In a cabinet air conditioner, this floor closes the cold compartment between two side walls, a partition and a removable rear panel; it carries a drain pan with up to 1.6 litres of water and keeps cabinet air from the humid air below. From the wall plane behind the unit, the centre line and the floor's top face, the sides' inner faces stand 283.8 mm out, and the partition's rear face lies 137.2 mm forward and reaches 20 mm down; the rear panel's inner face lies 1.2 mm forward, its side flanges reach 24 mm forward with inner faces 282 mm out, and two M5 screws hold it 120 mm either side of centre, 11 mm down. A drain grommet needs a 20 mm hole 255 mm left and 105 mm forward, and 400 floors are made a year.

The load is small, about 16 N of water, so the joints to four neighbours shape this part. I make it from 1 mm DC01, laser-cut and bent, then powder-coated with the welded case against condensate.

All four edges fold down 20 mm. That leaves the top flat for the pan and gives laps for spot welds to both sides and to the partition, whose lower edge also reaches 20 mm down. The rear fold isn't welded, because the rear panel must come off: it has two 6.4 mm holes for pressed-in M5 nuts.

The rear corners step in to 280.2 mm from the centre, up to 25 mm forward. The rear panel's side flanges then slide past with 1.8 mm at the side and 1 mm at their ends. The folds stop short of the corners so that each bends freely; the small openings left there have to be sealed after welding. The rear notches have to wait until the rear panel is screwed on: beside each of its flanges a slit stays open, 1.8 mm wide towards the floor and 0.6 mm towards the side wall, which must be sealed then, and again whenever the panel has been off.

The part in build123d (millimetres):

```python
"""Cold floor. Steps the partition back to the rear panel and carries the drain pan.

Drawn upside down: its top face lies on z = 0 and z runs down; y runs forward from the wall plane, and x to the right from the centre line.
"""

from collections import namedtuple
from build123d import *

RIGHT = (1, 0, 0)
REAR = (0, 1, 0)
BELOW = (0, 0, -1)
ABOVE = (0, 0, 1)
WIDTH = 570
SHEET = 1.2
HALF = WIDTH / 2
INNER = HALF - SHEET
PANEL_PLAY = 0.6  # a side, for 0.16 of powder and the scatter of the folds, where rear panel and base pan go into the welded case
PANEL_HALF = INNER - PANEL_PLAY
FLANGE = 24
FLANGE_HALF = HALF - 5  # half length of what spans the case between the sides' flanges
CROSS_SCREW_X = (-120, 120)  # rear panel to base pan and cold floor
M5_CLINCH = 6.4
PARTITION_Y, PARTITION_T = -138, 0.8
FLOOR_Z, FLOOR_T, LAP = 440, 1, 20  # floor of the cold compartment, and the spot-welded laps
Grommet = namedtuple("Grommet", "hole bore outside flange at", defaults=[()])  # each is tight on what it carries, so that the two air loops stay apart
DRAIN_AT = (-255, -105)
DRAIN_GROMMET = Grommet(20, 13.5, 25, 2)


def seat(point, way):
    """A place whose z axis points along way."""
    return Location(Plane(origin=point, z_dir=way))


def frame(origin, x_dir, z_dir):
    return Location(Plane(origin, x_dir, z_dir))


def within(place, seats):
    """Seats of the product, in the coordinates of the piece that stands at place."""
    return [place.inverse() * at for at in seats]


COLD_FLOOR = frame((0, 0, FLOOR_Z), RIGHT, BELOW)
FLOOR_SCREWS = [seat((x, 0, FLOOR_Z - 11), REAR) for x in CROSS_SCREW_X]


def flange(length, leg, t):
    """A square bend of inner radius t along x with its leg up z; leg is a height, or the leg's outline."""
    if not isinstance(leg, list):
        leg = [(-length / 2, 2 * t), (length / 2, 2 * t), (length / 2, leg), (-length / 2, leg)]
    with BuildPart() as bent:
        with BuildSketch(Plane.YZ):
            with Locations((2 * t, 2 * t)):
                Circle(2 * t)
                Circle(t, mode=Mode.SUBTRACT)
            Rectangle(2 * t, 2 * t, align=Align.MIN, mode=Mode.INTERSECT)
            with Locations((2 * t, 0)):
                Rectangle(t, t, align=Align.MIN)
        extrude(amount=length / 2, both=True)
        with BuildSketch(Plane.XZ):
            Polygon(*leg, align=None)
        extrude(amount=t, dir=REAR)
    return bent.part


def folded(outline, t, flanges, edge_break=0):
    """A web on z = 0 with relieved flanges (from, to, leg) that rise from its edges, taken counter-clockwise."""
    with BuildPart() as panel:
        with BuildSketch():
            Polygon(*outline, align=None)
        extrude(amount=t, dir=ABOVE)
        for start, end, leg in flanges:
            run = Vector(end) - Vector(start)
            with Locations(frame(Vector(start) + run / 2, run, ABOVE)):
                Box(run.length + 2 * t, 6 * t, 2 * t, mode=Mode.SUBTRACT)
                add(flange(run.length, leg, t))
        if edge_break:
            chamfer(cut_outline(panel.part), edge_break)
    return panel.part


def cut_outline(panel):
    """The cut edges round both sides of a panel, followed from its web through the bends."""
    faces = panel.faces()
    skin, cut = list(faces.sort_by(SortBy.AREA)[-2:]), []
    for face in skin:
        for edge in face.outer_wire().edges():
            beyond = next(other for other in faces if other != face and edge in other.edges())
            if beyond.normal_at(edge @ 0.5).get_angle(face.normal_at(edge @ 0.5)) > 1:
                cut.append(edge)
            elif beyond not in skin:
                skin.append(beyond)
    return cut


far, step, half = -PARTITION_Y - PARTITION_T, PANEL_HALF - 2 * SHEET - PANEL_PLAY, FLANGE_HALF - 5
right = [(step, SHEET), (step, FLANGE + 1), (INNER, FLANGE + 1), (INNER, far)]
with BuildPart() as floor:
    add(folded(right + [(-x, y) for x, y in right[::-1]], FLOOR_T, [
        ((-half, SHEET), (half, SHEET), LAP),
        ((INNER, FLANGE + 6), (INNER, far - 6), LAP),
        ((half, far), (-half, far), LAP),
        ((-INNER, far - 6), (-INNER, FLANGE + 6), LAP)]))
    with Locations(*within(COLD_FLOOR, FLOOR_SCREWS)):
        Cylinder(M5_CLINCH / 2, 10, mode=Mode.SUBTRACT)
    with Locations(*within(COLD_FLOOR, [Pos(*DRAIN_AT, FLOOR_Z)])):
        Cylinder(DRAIN_GROMMET.hole / 2, 10, mode=Mode.SUBTRACT)

result = floor.part
```
